A cart is pushed and pulled by a bar on its front. The sheet behind the bar is only 2 mm thick and would dent, so please design what stiffens it from inside.

Take the cart's centre line and the underside of its deck as datums. The bar's two feet, Ø50, sit on the outside at x = ±238 mm, 39 mm below the deck. An M8 screw comes through each from inside. The front sheet is flat as far as x = ±300 and reaches 95 mm below the deck before a ledge begins. The frame stands 63 mm behind it.

The bar's middle line is 80 mm in front of the sheet. It must take 500 N in any direction, at worst all over one foot. Sheet and deck are both welded steel. Quantity: 20 a year.

Pushing down with 500 N over one foot gives 500 × 0.08 = 40 N m. The foot pivots on its rim, 25 mm from the screw, so the screw pulls with 1.6 kN. The 2 mm sheet alone would dish.

I put one 6 mm plate behind both feet. For the same width it is 27 times as stiff in bending as the sheet (6³ / 2³). It is 560 mm long, which covers both screws with 42 mm beyond each and stays on the flat part of the front. At 70 mm high it starts at the deck's underside, so it is welded to the deck as well as to the sheet, and part of the pull goes straight into the deck.

S235 welds to both neighbours. The plate is laser-cut with two Ø10 holes, which give the M8 screws 1 mm of play all round.

The model, in build123d:

```python
"""Push bar backing. Spreads the bar's pull over the front sheet, and into the deck.
x = 0 is the cart's centre line, y = 0 the sheet's outer face and z = 0 the ground; the deck's underside is at z = 857."""

from typing import NamedTuple
from build123d import *

DECK = 860
SKIN = 2
DECK_T = 3
FRAME_TOP = DECK - DECK_T
BAR_X = 238
BAR_Z = 818
BAR_BACKING = (560, 70, 6)
PITCH = {2: 0.4, 3: 0.5, 4: 0.7, 5: 0.8, 6: 1, 8: 1.25, 10: 1.5, 12: 1.75, 20: 2.5}
TO_REAR = Rot(-90, 0, 0)
SIDES = (1, -1)


def facing(places, turn):
    return [place * turn for place in places]


class Drilling(NamedTuple):
    """A hole that goes down the -z of its place. A blind one ends in the drill's point, `spare` deeper."""
    place: Location
    d: float
    depth: float
    kind: str = "plain"
    spare: float = 0
    sink: float = 0
    fine: float = 0  # the pitch of a fine thread

    @property
    def core(self):
        return round(self.d - (self.fine or PITCH[self.d]), 1) if self.kind == "tapped" else self.d - 0.2 * (self.kind == "reamed")


def plain(places, d, depth):
    return [Drilling(place, d, depth) for place in places]


def drill(holes):
    """Cuts the holes from the piece being built."""
    cutters = []
    for h in holes:
        mouth = [(h.sink + 0.4, 0.2), (h.d, (h.d - h.sink) / 2)] if h.sink else [(h.d, 0.2)]
        floor = h.depth + h.spare
        point = [(h.core, -h.depth), (h.core, -floor), (0, -floor - 0.3 * h.core)] if h.spare else [(0, -h.depth)]
        wire = Wire.make_polygon([(d / 2, 0, z) for d, z in [(0, 0.2), *mouth, (h.d, -h.depth), *point]])
        cutters.append(h.place * Solid.revolve(Face(wire), 360, Axis.Z))
    add(cutters, mode=Mode.SUBTRACT)


def on_rear(x, z, y):
    return Pos(x, y, z) * TO_REAR


BAR_SCREWS = [on_rear(side * BAR_X, BAR_Z, SKIN) for side in SIDES]

w, h, t = BAR_BACKING
with BuildPart() as plate:
    with Locations((0, SKIN, FRAME_TOP)):
        Box(w, t, h, align=(Align.CENTER, Align.MIN, Align.MAX))
    drill(plain(facing(BAR_SCREWS, Pos(0, 0, t)), 10, t))

result = plate.part
```
